- Joins a landing leg to the underside of an arm's hinge on a 129 kg spraying drone.
- Datum: the hinge pin's axis and the flat face above the bracket; x out along the arm, y to the leg's side, mm.
- The hinge has M6 threads at x -66 and -24, each at y 14 and 62.
- Two 8 mm pins stand 2 mm out of that face, at (-45, 62) and (-40, 14).
- The hinge backs that face only as far as y 76; the leg stands beyond it.
- Leads come down a 28 mm way at (-45, 39).
- The leg is a 28 mm round tube, square to the face, at (-22, 98). It ends 8 mm below the face, and an M6 bolt crosses it along x, 27 mm below the face.
- Worst landing: 1.27 kN up the leg with about 100 N m of bending.
- Outdoors, wet, sprayed with crop chemicals.
- 800 a year.

The bending has to pass from a round tube into four screws, so the bracket is a flat foot with a deep socket in one piece. I mill it from 6061-T6; a casting tool isn't worth its cost for this number.

The foot is 12 mm thick and follows a belt round the screws and the boss. The boss is 38 mm across and 48 mm long. Its 28.2 mm bore runs 4 mm into the foot, so it holds 40 mm of tube and leaves an 8 mm floor for the leg to push on. The boss's ring section has a modulus of about 3,750 mm³, so 100 N m gives 27 MPa, and about 35 MPa across the bolt's hole. The foot works harder where it leaves the hinge at y 76. There the leg's push adds 1.27 kN x 22 mm = 28 N m, and if all the bending acts the same way, 128 N m on a section 60 mm wide and 12 mm thick gives about 89 MPa. 6061-T6 yields at 240 MPa or more, so the foot holds with a factor of 2.7.

Two recesses, 9 mm wide and 3 mm deep, clear the pins' ends; without them the foot would rock on the pins. A 28 mm hole passes the leads. The boss, foot and socket are cut from below in one clamping, then the seat is faced. Tumbling and anodising finish it.

CAD program (OpenSCAD, mm):

```openscad
// Leg bracket B.

$fn = 96;

CLEAR = 6.6;  // M6
LEAD_IN = 0.5;
BEAM_H = 60;
PIN_PROUD = 2;  // how far the pins' ends stand out of the face
PIN_ROOM = 1;   // what a recess adds to their width and height
PLATE = 3;
BEAM_TOP = BEAM_H / 2;
DECK_TOP = BEAM_TOP + PLATE;
ARM_Y = -39;
BASE_SCREWS = [for (x = [-66, -24], y = [-62, -14]) [x, y]];
BASE_DOWEL_D = 8;  // the hinge's two pins: their diameter, and where they stand
BASE_DOWELS = [[-45, -62], [-40, -14]];
RISER = [-45, ARM_Y];
RISER_D = 28;
LEG_D = 28;
LEG_BOSS = [-22, -98];
LEG_BOSS_D = 38;
LEG_FLANGE = 12;
LEG_BOSS_LENGTH = 48;
LEG_BOLT_Z = -60;
eps = 0.01;

// A hole down from the top face.
module bore(at, d, depth) {
    translate([at[0], at[1], -depth])
        cylinder(d = d, h = depth + eps);
}

// The leg's socket, up from the boss's end, with a chamfered mouth.
module socket() {
    r = (LEG_D + 0.2) / 2;
    depth = LEG_BOSS_LENGTH - LEG_FLANGE + 4;
    translate([LEG_BOSS[0], LEG_BOSS[1], -LEG_BOSS_LENGTH])
        rotate_extrude()
            polygon([
                [0, -eps], [r + LEAD_IN + eps, -eps],
                [r, LEAD_IN], [r, depth], [0, depth]
            ]);
}

module leg_bracket_holes() {
    for (p = BASE_SCREWS)
        bore(p, CLEAR, LEG_FLANGE + eps);
    bore(RISER, RISER_D, LEG_FLANGE + eps);
    for (p = BASE_DOWELS)
        bore(p, BASE_DOWEL_D + PIN_ROOM, PIN_PROUD + PIN_ROOM);
    socket();
    translate([LEG_BOSS[0], LEG_BOSS[1], LEG_BOLT_Z + DECK_TOP])
        rotate([0, 90, 0])
            cylinder(d = CLEAR, h = LEG_BOSS_D + 2 * eps, center = true);
}

// A foot under a hinge base, with the socket for a leg.
module leg_bracket() {
    near = BASE_SCREWS[0];
    far = BASE_SCREWS[3];
    difference() {
        union() {
            translate([0, 0, -LEG_FLANGE])
                linear_extrude(LEG_FLANGE)
                    hull() {
                        for (p = [far, [near[0], far[1]], near])
                            translate(p) circle(8);
                        translate(LEG_BOSS) circle(LEG_BOSS_D / 2 + 1);
                    }
            translate([LEG_BOSS[0], LEG_BOSS[1], -LEG_BOSS_LENGTH])
                cylinder(d = LEG_BOSS_D, h = LEG_BOSS_LENGTH);
        }
        leg_bracket_holes();
    }
}

mirror([0, 1, 0]) leg_bracket();
```
